Turned by hand with about 1 N m, this ring locks the hinged lid of a 16 A outdoor socket and squeezes its seal; 12,000 are needed a year. All heights are from the socket's mouth, on its axis: the ring turns on the lid's neck, 41.8 mm in diameter from 4.2 to 6.9 mm above the mouth, under a bead of 43 mm, and must pass round the lid's 17 mm wide arm at twelve o'clock, which reaches a radius of 32 mm. Two opposite ramps on the 57 mm socket barrel reach a radius of 31.5 mm, with undersides 7 mm below the mouth at the locked point and a slope of 1 in 8; locking takes 40° clockwise from free, where the ring's engaging points stand at three and nine o'clock, both ends of travel need a stop, hinge parts begin 18 mm below the mouth, and the next socket's axis is 84.5 mm away.

The ring has to snap on, slide and carry small hooks, so I mould it in PA6 V0. Its 2.5 mm web has an eye of 42.2 mm: 0.4 mm play on the neck, and 0.8 mm smaller than the bead it snaps over. A 0.6 mm bevel leads it on.

The skirt's inner radius of 32.7 mm clears ramps and arm, and it ends 12 mm below the mouth, above the hinge. Two lugs, 10 mm wide and 3 mm thick in the middle, reach in to 29.1 mm and so overlap the ramps by 2.4 mm. Their faces slope at the ramps' 1 in 8, which gives contact over an area instead of an edge. A window through the skirt over each lug lets a side core form that face.

Two inner ribs meet the lid's arm at either end of the 40°, so the lid itself is the stop. Twelve outer ribs give grip; over them the ring measures 73 mm, leaving 11.5 mm to its neighbour.

CAD program (CadQuery, mm):

```python
"""Ring 16A 3P, turned free: z = 0 lies 48 mm below the socket's mouth, z runs out toward the mouth, and +y is twelve o'clock."""

from math import radians, tan
import cadquery as cq

SEAL_SEAT = 1.7
DRAFT = 0.5
SLOPE = tan(radians(DRAFT))
PLAY = 0.2  # a side, between mouldings
LUG_W, LUG_T, LUG_UNDER, LUG_GAP = 10, 3, 7, 0.6  # a bayonet ring's lugs, and how far behind the mouth they bear when locked
RAMP_SLOPE = 1 / 8
RING_GAP, RING_WALL, RING_SKIRT, RING_EDGE, RING_RIBS, RING_RIB_R = 4.2, 2.5, 12, 2, 12, 1.5
RING_STOP = (2, 1.5)  # width, and gap to the barrel
LID_T = 2.5
BEAD = 0.6
KNUCKLE_W = 17


class Connector:
    """One size of socket: its barrel's radius, its mouth's height, the diameter of its lid's boss, and the ring's turn in degrees."""

    def __init__(self, barrel, mouth, boss, turn=26):
        self.barrel = barrel
        self.mouth = mouth
        self.boss = boss
        self.turn = turn

    @property
    def plate(self):
        """Underside and top of the shut lid's plate."""
        return self.mouth + SEAL_SEAT, self.mouth + SEAL_SEAT + LID_T


CEE16 = Connector(barrel=28.5, mouth=48, boss=43, turn=40)


def ramp_face(c, along):
    """A point of the face on which ramp and lug bear, that far from the locked lug's middle toward the ramp's entry."""
    return along, c.mouth - LUG_UNDER + along * RAMP_SLOPE


def lug_section(c, x, to):
    """From the sloping face of a ring's lug, down or up to that height."""
    return (
        cq.Workplane("YZ", origin=(x, 0, 0))
        .polyline([(-LUG_W / 2, to), ramp_face(c, -LUG_W / 2), ramp_face(c, LUG_W / 2), (LUG_W / 2, to)])
        .close()
    )


def ring_window(c):
    """The opening over a lug, along +x, through which a side core forms its face."""
    return lug_section(c, c.barrel - 1, c.plate[1]).extrude(3 * RING_GAP)


c = CEE16

inner, low, under = c.barrel + RING_GAP, c.mouth - RING_SKIRT, c.plate[1]
top, lean = under + RING_WALL, 2 * (under - low) * SLOPE
outer = inner + RING_WALL + lean
eye = c.boss / 2 - BEAD + PLAY

part = (
    cq.Workplane("XZ")
    .polyline([
        (inner + lean, low), (outer, low), (outer - lean, top), (eye, top),
        (eye, under + BEAD), (eye + BEAD, under), (inner, under),
    ])
    .close()
    .revolve(360, (0, 0, 0), (0, 1, 0))
    .faces(">Z").edges(cq.selectors.RadiusNthSelector(-1)).fillet(RING_EDGE)
)

rib = cq.Solid.makeCone(RING_RIB_R, RING_RIB_R - lean, under - low)
ribs = (
    cq.Workplane("XY", origin=(0, 0, low))
    .polarArray(outer - RING_RIB_R / 3, 180 / RING_RIBS, 360, RING_RIBS)
    .eachpoint(lambda loc: rib.moved(loc), useLocalCoordinates=True)
)
part = part.union(ribs)

# Lugs that run under the housing's ramps
lug = lug_section(c, c.barrel + LUG_GAP, c.mouth - LUG_UNDER - LUG_T).extrude(RING_GAP)
window = ring_window(c)
for turn in (0, 180):
    part = part.union(lug.rotate((0, 0, 0), (0, 0, 1), turn))
    part = part.cut(window.rotate((0, 0, 0), (0, 0, 1), turn))

# Two ribs meet the lid's arm, locked and free
stop_l = RING_GAP - LUG_GAP
stop_y = ((c.barrel + RING_STOP[1]) ** 2 - (KNUCKLE_W / 2) ** 2) ** 0.5
narrowing = 2 * LUG_UNDER * SLOPE
for turn, side in ((c.turn, -1), (0, 1)):
    stop = (
        cq.Workplane("XY", origin=(side * (KNUCKLE_W + RING_STOP[0]) / 2, stop_y + stop_l / 2, under))
        .rect(RING_STOP[0], stop_l)
        .workplane(offset=-LUG_UNDER)
        .rect(RING_STOP[0] - narrowing, stop_l - narrowing)
        .loft(ruled=True)
    )
    part = part.union(stop.rotate((0, 0, 0), (0, 0, 1), turn))

result = part
```
